- Job: the last housing of a robot arm, between its final joint and the tool flange. It holds a 58 mm round circuit board. 60 a year.
- Datum: its upper mouth, z = 0, tool toward −z.
- Joint spigot: 67.9 mm across, 9 mm long, eight M3 threads round it at 22.5° and every 45°, z = −4.3; 2 mm dowel at 0°, radius 36.5. A band of 78.1 mm bore covers the screws.
- Tool flange: 26 mm pilot, 3 mm long; six M4 threads on a 36 mm circle from 0°; 4 mm dowel at 30°.
- Camera pod: saddle of 40 mm radius from z = −10 to −43, M3 screws at −9° and 79°, z = −16 and −36; lead at 35°, z = −19.
- M12x1 button at −85° and M12x1 socket at 135°, both z = −20, reaching 14 and 12 mm inward.
- Light-ring lead: through the lower face, radius 25, 105°.
- Board: three M3 spacers, 8 mm long, on a 48 mm circle from 45°.
- Load: 60 Nm, bending or twisting.

The pod's saddle sets an 80 mm outside, and the rest is a cup. I turn it from 6061, then drill and tap it round the side.

- The bore is 64 mm, so the board drops in through the socket with 3 mm a side. It leaves an 8 mm wall, which gives the M12x1 fittings eight turns of thread without nuts inside.
- The floor is 6 mm thick, at the bottom of a 44 mm length. On its spacers the board's top is at z = −28.4, and the M12 bodies end at −26, so they pass above it.
- Six M4 screws clamp the flange: 6 x 4,000 x 0.15 x 0.018 = 65 Nm by friction, against 60. That is close, and the 4 mm dowel backs it.
- The socket's wall is 5 mm, countersunk for M3.
- The lower pod threads, at z = −36, just clear the floor.

The part in OpenSCAD (millimetres):

```openscad
// End module.

$fn = 96;

eps = 0.01;
edge = 0.4;  // lead-in on turned edges
clear_m3 = 3.4;
clear_m4 = 4.5;
sink = 2.24;  // ISO 10642 head, in diameters

neck = 80;
socket = 68;
spigot = 9;
screw = 3;
socket_screws = 8;
seat = neck - 2;  // under the gap band

dowel_d = 2;
dowel_length = 6;

end_h = 44;
end_floor = 38;
end_room = 64;
end_pilot = 26;
end_pcd = 36;
end_screws = 6;
end_dowel = 4;
board_pcd = 48;
button_z = -20;
button_angle = -85;
button = 12;
camera_z = -19;
camera_hole = 10;
lead_r = 25;
lead_hole = 6;
lead_angle = 105;

// M12 to IEC 61076-2-101
tool_port_angle = 135;
tool_port_z = -20;
tool_port_thread = 12;

pod_angle = 35;
pod_screw_angle = 44;
pod_screw_z = [-16, -36];

floor_t = end_h - end_floor;
wall = (neck - end_room) / 2 + 1.5;


// Places its children on a pitch circle in the bottom face, with z pointing down out of the metal.
module ring(pcd, count, start = 0) {
    for (k = [0 : count - 1])
        rotate([0, 0, start + 360 * k / count])
            translate([pcd / 2, 0, -end_h])
                rotate([180, 0, 0])
                    children();
}

// Places its children round the outside, with z pointing outwards.
module radial(d, z, angles) {
    for (a = angles)
        rotate([0, 0, a])
            translate([d / 2, 0, z])
                rotate([0, 90, 0])
                    children();
}

// A hole down from its mouth at z = 0, countersunk to the diameter head.
module drill(d, depth, head = 0) {
    translate([0, 0, -depth])
        cylinder(d = d, h = depth + 1);
    if (head > 0) {
        h = (head - d) / 2 + 0.3;
        translate([0, 0, 0.2 - h])
            cylinder(r1 = d / 2 - 0.1, r2 = head / 2 + 0.2, h = h);
    }
}

// Round a socket whose mouth lies at z = 0 and faces +z.
module socket_holes() {
    // socket screws
    radial(seat, 0.2 - spigot / 2, [for (k = [0 : socket_screws - 1]) 360 * (k + 0.5) / socket_screws])
        drill(clear_m3, (seat - socket) / 2 + 1, sink * screw + 0.4);
    // clocking dowel
    translate([(seat + socket) / 4, 0, 0])
        drill(dowel_d, dowel_length / 2 + 0.5);
}

module end_module() {
    rotate_extrude($fn = 288)
        polygon([
            // outside
            [neck / 2 - edge, -end_h],
            [neck / 2, -end_h + edge],
            [neck / 2, -spigot - edge],
            [neck / 2 - edge, -spigot],
            [seat / 2, -spigot],
            [seat / 2, 0],
            // inside
            [socket / 2 + edge, 0],
            [socket / 2, -edge],
            [socket / 2, -spigot - 0.5],
            [end_room / 2 + edge, -spigot - 0.5],
            [end_room / 2, -spigot - 0.5 - edge],
            [end_room / 2, -end_floor],
            [end_pilot / 2 + edge, -end_floor],
            [end_pilot / 2, -end_floor - edge],
            [end_pilot / 2, -end_h + edge],
            [end_pilot / 2 + edge, -end_h]
        ]);
}

module end_module_holes() {
    // flange screws
    ring(end_pcd, end_screws)
        drill(clear_m4, floor_t + eps);
    // flange dowel
    ring(end_pcd, 1, 180 / end_screws)
        drill(end_dowel + 0.1, floor_t + eps);
    // spacer threads
    ring(board_pcd, 3, 45)
        drill(3, floor_t + eps);
    // light ring lead
    ring(2 * lead_r, 1, lead_angle)
        drill(lead_hole, floor_t + eps);
    // pod threads
    for (z = pod_screw_z)
        radial(neck, z, [pod_angle - pod_screw_angle, pod_angle + pod_screw_angle])
            drill(3, wall);
    // button
    radial(neck, button_z, [button_angle])
        drill(button, wall);
    // tool socket
    radial(neck, tool_port_z, [tool_port_angle])
        drill(tool_port_thread, wall);
    // camera lead
    radial(neck, camera_z, [pod_angle])
        drill(camera_hole, wall);
    socket_holes();
}


difference() {
    end_module();
    end_module_holes();
}
```
